Half the housing of a rail-mounted indicator lamp, 230 V. Datum: rail's front face (u), rail's middle (v), joint plane in the lamp's middle.

- Pitch on the rail: 18 mm. Front at u = 61, 45 mm high.
- Neon bulb, 6 mm diameter, from u = 47.5 to 63.5 at v = -0.7. It is glass and must not be squeezed.
- Resistor, 2.5 x 6.5 mm, lying along v at (36, -9), with 0.6 mm leads.
- Lens, 14.4 mm high and 13.6 wide, centred at v = -0.7; a 1 mm thick flange above and below stays inside.
- Two terminal plates, 1.2 mm thick, backs at u = 24; cage clamps at v = ±35.5.
- Four 2 mm rivets at (7, 30), (8.5, -30), (46.5, -19.1) and (52, 12).
- Rail to IEC 60715, 35 mm wide.
- Rail clip, 13 mm wide and 2.6 mm thick, front at u = -1.55. It slides 2.5 mm along v against a 3.2 mm spring, 9 mm long as fitted; each half of the housing takes half of both.
- 50,000 a year.

Everything inside is small and loose, so the lid does the holding, save for the bulb, and no screws or brackets are needed. It is moulded in PBT-GF30 V0, 8.95 mm deep with a 1.3 mm side.

Two cradles, 1.8 mm thick, close over the bulb. Their bore is 6.6 mm, which leaves 0.3 mm all round the glass, so they do not hold it: a bead of soft silicone in the other half's cradle does. Two more hold the resistor with 0.15 mm of play, and 0.8 mm grooves let its leads out.

The front has half the lens's opening, with 0.1 mm to spare above and below. Ribs behind it trap the flange against the 1.5 mm front wall, so the lens cannot be pulled out.

Slotted ribs take the edges of the terminal plates, and guides hold the cages. All these shapes open towards the joint, so they come straight out of the mould. The hook for the rail is part of the same outline.

CAD program (CadQuery, mm):

```python
"""Lamp lid."""

import cadquery as cq

DRAFT = 0.5
SEAT = 0.05  # play beside a part that lies in a moulded seat
SLIDE = 0.15  # play beside a part that slides
ROOT_R = 0.6
WEB = 1.2  # a small rib or partition
RAIL_W = 35
HALF, SIDE_WALL, WALL = 8.95, 1.3, 1.5
ROOM = HALF - SIDE_WALL
RIB_W = 3.5  # how near the ribs that hold the metal come to the parting
SHOULDER, NOSE, NOSE_V = 44, 61, 22.5
FOOT_BACK, FOOT_SLOT, FOOT_REACH, FOOT_RECESS = 5.5, 1.55, 1.8, 35.3
FOOT_TOP = RAIL_W / 2
FOOT_BOTTOM, CATCH_V, FOOT_END = FOOT_TOP - FOOT_RECESS, FOOT_TOP - FOOT_REACH, -33
HOOK_BACK, HOOK_HEEL_V, HOOK_POCKET = 4.5, 23, [(-3.2, 19), (0, 19), (0, 33), (-3.2, 23)]
CLIP_W, CLIP_T, CLIP_TRAVEL = 13, 2.6, 2.5
CLIP_LUG_V, CLIP_LUG_W, CLIP_POCKET_U = (-21.2, -19.2), 6, 2
CLIP_REST_V = CLIP_LUG_V[1] + 0.4  # off the rail the lug stops here; on it, its toe bears on the rail's edge first
RIVET_D, RIVET_GRIP, RIVET_BOSS, RIVET_RECESS = 2, 15, 5.8, 3.8
PIN_PLAY = 0.1
PLATE_U, PLATE_T, TONGUE_W, PLATE_W = 24, 1.2, 7.4, 11
PLATE_FRONT = PLATE_U + PLATE_T
TONGUE_V = 5.5  # the tongue reaches so far to each side of the screw
CAGE_W = 11.5
CAGE_H = 8
CAGE_BACK, CAGE_RIBS_U = 12.8, (18, 26, 31)
SCREW_L, SCREW_HEAD_H = 12.5, 3
SCREW_CEILING = PLATE_FRONT + SCREW_L + SCREW_HEAD_H + 2 * SEAT  # keeps even a slack screw from the test finger of IP20
MOUTH_U, MOUTH_W, SCREW_WINDOW = (15, PLATE_U), 8, 7.2
MOUTH_LEDGE, MOUTH_LEDGE_T = 1, 0.8  # in each front corner of the mouth: they bear the tongue's tip against the screwdriver
BREAKER_SCREW_V = 32
BREAKER_RIVETS = [(9, 35), (9, -35), (57.6, 19.1), (46.5, -19.1)]
CLIP_SPRING = (3.2, 0.5, 9, 11, 9)
LOWER_PLATE_TOP = -15
PLATE_REACH = BREAKER_SCREW_V + LOWER_PLATE_TOP
TALL_V, TALL_SCREW_V = 44, 35.5
LAMP_BROW_U, LAMP_BROW_V = 32, 45  # the lamp is taller in front
FLUTE_V, FLUTE_W, FLUTE_DEPTH = (-41, -27), 1.6, 0.4
SHIELD_NOTCH_U, SHIELD_NOTCH_V, SHIELD_NOTCH_DEPTH = 39, (31, 35), 0.5  # in the lamp's sides, at each shoulder
TALL_RIVETS = [(7, 30), (8.5, -30), BREAKER_RIVETS[-1], (52, 12)]
LAMP_SEAT_V = 25.5
LENS_V = -0.7
LENS_H = 14.4
LENS_W = 13.6
LENS_FLANGE = 1
LAMP_CRADLE_T = 1.8
NEON_CRADLES = 6
NEON_U, NEON_D, RESISTOR_AT, RESISTOR_SIZE = (47.5, 63.5), 6, (36, -9), (2.5, 6.5)
LEAD_D = 0.6
NEON_PLAY = 0.3  # all round the blown bulb, which lies on a bead of silicone in the case's cradle


def span(size, middle=0):
    return (middle - size / 2, middle + size / 2)


def rect(x0, x1, y0, y1):
    return [(x0, y0), (x1, y0), (x1, y1), (x0, y1)]


def both_ends(corners):
    """An outline and its mirror image across y = 0."""
    return [corners, [(x, -y) for x, y in corners]]


def pad(outlines, start, end, draft=0):
    """Extrudes a list of outlines; with draft they narrow from start to end."""
    pads = cq.Workplane("XY")
    for corners in outlines:
        outline = cq.Workplane("XY", origin=(0, 0, start)).polyline(corners).close()
        pads = pads.union(outline.extrude(end - start, taper=draft))
    return pads


def rounded_pad(corners, where, r, height, draft=0):
    """Extrudes an outline from the parting, with the selected corners rounded."""
    outline = cq.Sketch().polygon([*corners, corners[0]]).vertices(where).fillet(r)
    return cq.Workplane("XY").placeSketch(outline).extrude(height, taper=draft)


def device_body():
    """The drafted outside of the case half, built from overlapping convex blocks."""
    inside = SHOULDER - 9  # the nose's blocks start well within the body
    body = rounded_pad(rect(0, SHOULDER, -TALL_V, 30), "<X and <Y", 0.5, HALF, DRAFT)

    # The fixed hook of the DIN foot
    hook = [(-HOOK_BACK, FOOT_TOP), (SHOULDER, FOOT_TOP), (SHOULDER, TALL_V), (0, TALL_V), (-HOOK_BACK, HOOK_HEEL_V)]
    catch = [
        (-HOOK_BACK, CATCH_V + 1),
        (-FOOT_SLOT - 1, CATCH_V),
        (-FOOT_SLOT - 0.3, CATCH_V),
        (-FOOT_SLOT + 0.3, FOOT_TOP + FOOT_REACH),
        (-HOOK_BACK, FOOT_TOP + FOOT_REACH),
    ]
    heel = rect(-FOOT_BACK, 5, FOOT_END, FOOT_BOTTOM)
    body = body.union(rounded_pad(hook, ">>Y[1]", 1, HALF, DRAFT))
    body = body.union(pad([catch], 0, HALF, DRAFT)).union(pad([heel], 0, HALF, DRAFT))

    # The nose, with a groove across its front
    lip = [(inside, -NOSE_V), (NOSE - 1, -NOSE_V), (NOSE, -21), (NOSE, -19), (NOSE - 3, -16.5), (inside, -16.5)]
    front = [(NOSE - 6, -17), (NOSE, -15), (NOSE, NOSE_V), (NOSE - 6, NOSE_V)]
    body = body.union(pad([rect(inside, NOSE - 0.6, -20, NOSE_V)], 0, HALF, DRAFT))
    body = body.union(pad([lip], 0, HALF, DRAFT))
    body = body.union(rounded_pad(front, ">X and >Y", 0.5, HALF, DRAFT))

    brow = rounded_pad(rect(LAMP_BROW_U, SHOULDER, TALL_V - WALL / 2, LAMP_BROW_V), ">Y", 0.5, HALF, DRAFT)
    return body.union(brow).union(brow.mirror("XZ"))


def chamber():
    v, back, shoulder = TALL_SCREW_V - TONGUE_V, CLIP_POCKET_U + WALL, SHOULDER - WALL
    nose, nose_v = NOSE - WALL, NOSE_V - WALL
    corners = [
        (back, -v), (shoulder, -v), (shoulder, -nose_v), (nose, -nose_v),
        (nose, nose_v), (shoulder, nose_v), (shoulder, v), (back, v),
    ]
    nose_roots = cq.selectors.BoxSelector((shoulder - 1, -NOSE_V, -1), (shoulder + 1, NOSE_V, 1))
    behind_rail = rect(WALL, back + 5, FOOT_BOTTOM, v)
    return rounded_pad(corners, nose_roots, 1, ROOM, DRAFT).union(pad([behind_rail], 0, ROOM, DRAFT))


CLIP_SEAT = CLIP_LUG_V[0] - CLIP_SPRING[2]
CLIP_SLOT_U = (-FOOT_SLOT - CLIP_T - SLIDE, SLIDE - FOOT_SLOT)
MOUTH = [
    (MOUTH_W / 2, MOUTH_U[0]),
    (MOUTH_W / 2, PLATE_U - MOUTH_LEDGE_T - MOUTH_LEDGE),
    (MOUTH_W / 2 - MOUTH_LEDGE, PLATE_U - MOUTH_LEDGE_T),
    (MOUTH_W / 2 - MOUTH_LEDGE, PLATE_U),
]
MOUTH += [(-w, u) for w, u in reversed(MOUTH)]


def clip_way(lid):
    """One case half's slot for the rail clip, with rooms for its lug and spring."""
    for outline, depth in (
        (rect(*CLIP_SLOT_U, FOOT_END - 1, FOOT_BOTTOM + 1), CLIP_W / 2 + SLIDE),
        (rect(-FOOT_SLOT, CLIP_POCKET_U, CLIP_LUG_V[0] - CLIP_TRAVEL, CLIP_REST_V), CLIP_LUG_W / 2 + SLIDE),
        (rect(-FOOT_SLOT, 0, CLIP_LUG_V[0], FOOT_BOTTOM + 1), CLIP_LUG_W / 2 + SLIDE),
        (rect(-FOOT_SLOT, CLIP_POCKET_U, CLIP_SEAT, CLIP_LUG_V[1]), CLIP_SPRING[0] / 2 + 0.1 + SLIDE),
        (rect(CLIP_POCKET_U - WALL, CLIP_POCKET_U, CLIP_SEAT, CLIP_LUG_V[1]), ROOM),  # cored out
    ):
        lid = lid.cut(pad([outline], 0, depth, DRAFT))
    return lid


def half_shell():
    """The lid's half of a one-module case, which is parted at w = 0."""
    cage = span(CAGE_H + 2 * (SLIDE + SEAT), TALL_SCREW_V)
    corners = [
        rect(WALL, CAGE_BACK - WALL, cage[0], TALL_V - WALL),
        rect(CLIP_POCKET_U + WALL, CAGE_BACK - WALL, WALL - TALL_V, -cage[0]),
    ]
    ends = [
        slot
        for u in ((CAGE_BACK, MOUTH_U[1]), (PLATE_FRONT + WALL, SHOULDER - WALL))
        for slot in both_ends(rect(*u, cage[1] + SIDE_WALL, TALL_V - WALL))
    ]
    lid = device_body().cut(chamber()).cut(pad([HOOK_POCKET, *ends], 0, ROOM, DRAFT))

    # Pockets whose floor is rounded into their walls
    rooms = pad([*corners, *both_ends(rect(CAGE_BACK, SCREW_CEILING, *cage))], 0, ROOM, DRAFT)
    lid = lid.cut(rooms.faces(">Z").edges().fillet(ROOT_R))

    guides = [
        guide
        for u in CAGE_RIBS_U
        for guide in both_ends(rect(*span(WEB, u), *span(CAGE_H + 1, TALL_SCREW_V)))
    ]
    lid = lid.union(pad(guides, ROOM, CAGE_W / 2 + SLIDE))

    for s in (1, -1):
        mouth = cq.Workplane("ZX", origin=(0, s * TALL_SCREW_V, 0)).polyline(MOUTH).close()
        lid = lid.cut(mouth.extrude(s * (TALL_V + 1 - TALL_SCREW_V)))
    tongues = both_ends(
        rect(PLATE_U - SEAT / 2, PLATE_FRONT + SEAT, TALL_SCREW_V - TONGUE_V - 1, TALL_SCREW_V + TONGUE_V + SEAT)
    )
    lid = lid.cut(pad(tongues, 0, TONGUE_W / 2 + SEAT, DRAFT))
    windows = (
        cq.Workplane("YZ", origin=(SCREW_CEILING - 0.5, 0, 0))
        .pushPoints([(TALL_SCREW_V, 0), (-TALL_SCREW_V, 0)])
        .circle(SCREW_WINDOW / 2)
        .extrude(SHOULDER + 1 - SCREW_CEILING + 0.5)
    )
    lid = lid.cut(windows)

    bosses = cq.Workplane("XY", origin=(0, 0, ROOM)).pushPoints(TALL_RIVETS).circle(RIVET_BOSS / 2)
    holes = cq.Workplane("XY").pushPoints(TALL_RIVETS).circle((RIVET_D + PIN_PLAY) / 2)
    recesses = cq.Workplane("XY", origin=(0, 0, RIVET_GRIP / 2)).pushPoints(TALL_RIVETS).circle(RIVET_RECESS / 2)
    lid = (
        lid.union(bosses.extrude(-ROOM, taper=DRAFT))
        .cut(holes.extrude(HALF))
        .cut(recesses.extrude(HALF - RIVET_GRIP / 2))
    )
    return clip_way(lid)


def plate_seats(lid, at, ends):
    """Slotted ribs that hold both terminal plates, and stops at their inner ends"""
    stops = [rect(PLATE_U - 1, PLATE_FRONT, *sorted((v + s * SEAT, v + s * WALL))) for s, v in zip((1, -1), ends)]
    ribs = both_ends(rect(PLATE_U - WALL, PLATE_FRONT + WALL, *span(2 * WALL, at)))
    slots = both_ends(rect(PLATE_U, PLATE_FRONT + SEAT, *span(3 * WALL, at)))
    return (
        lid.union(pad(stops, ROOM, RIB_W, DRAFT))
        .union(pad(ribs, ROOM, RIB_W, DRAFT))
        .cut(pad(slots, 0, PLATE_W / 2 + SEAT))
    )


def make_lamp_lid():
    flange = NOSE - WALL - LENS_FLANGE - 3 * SEAT
    cradles = [
        *(rect(*span(LAMP_CRADLE_T, u), *span(NEON_D + 2 * WALL, LENS_V)) for u in (NEON_U[0], NEON_U[0] + NEON_CRADLES)),
        *(rect(*span(RESISTOR_SIZE[0] + 2 * WALL, RESISTOR_AT[0]), *span(LAMP_CRADLE_T, v)) for v in span(RESISTOR_SIZE[1], RESISTOR_AT[1])),
        *(rect(flange - WEB, flange, *span(2 * WALL, v)) for v in span(LENS_H + LENS_FLANGE, LENS_V)),
    ]  # for neon, resistor and lens
    lens = rect(NOSE - WALL - 1, NOSE + 1, *span(LENS_H + 4 * SEAT, LENS_V))

    lid = half_shell().cut(pad([lens], 0, LENS_W / 2 + SEAT, DRAFT))
    lid = plate_seats(lid, LAMP_SEAT_V, span(2 * (TALL_SCREW_V - PLATE_REACH)))
    lid = lid.union(pad(cradles, ROOM, 0, DRAFT))

    neon = cq.Workplane("YZ", origin=(NEON_U[0], LENS_V, 0))
    lid = lid.cut(neon.circle(NEON_D / 2 + NEON_PLAY).extrude(NEON_CRADLES + LAMP_CRADLE_T))
    neon_end = cq.Workplane("YZ", origin=(NEON_U[0] - 1, LENS_V, 0))
    lid = lid.cut(neon_end.circle((NEON_D - 1.6) / 2).extrude(1))
    for d, length in (
        (RESISTOR_SIZE[0] + 2 * SLIDE, RESISTOR_SIZE[1] + 2 * SLIDE),
        (LEAD_D + 0.2, 2 * RESISTOR_SIZE[1]),
    ):
        resistor = cq.Workplane("ZX", origin=(RESISTOR_AT[0], RESISTOR_AT[1] - length / 2, 0))
        lid = lid.cut(resistor.circle(d / 2).extrude(length))

    flutes = [rect(*span(FLUTE_W, u), *FLUTE_V) for u in CAGE_RIBS_U[:2]]
    lid = lid.cut(pad(flutes, HALF, HALF - FLUTE_DEPTH))  # flutes in the side
    notches = both_ends(rect(SHIELD_NOTCH_U, SHOULDER + 1, *SHIELD_NOTCH_V))
    return lid.cut(pad(notches, HALF, HALF - SHIELD_NOTCH_DEPTH))


result = make_lamp_lid()
```
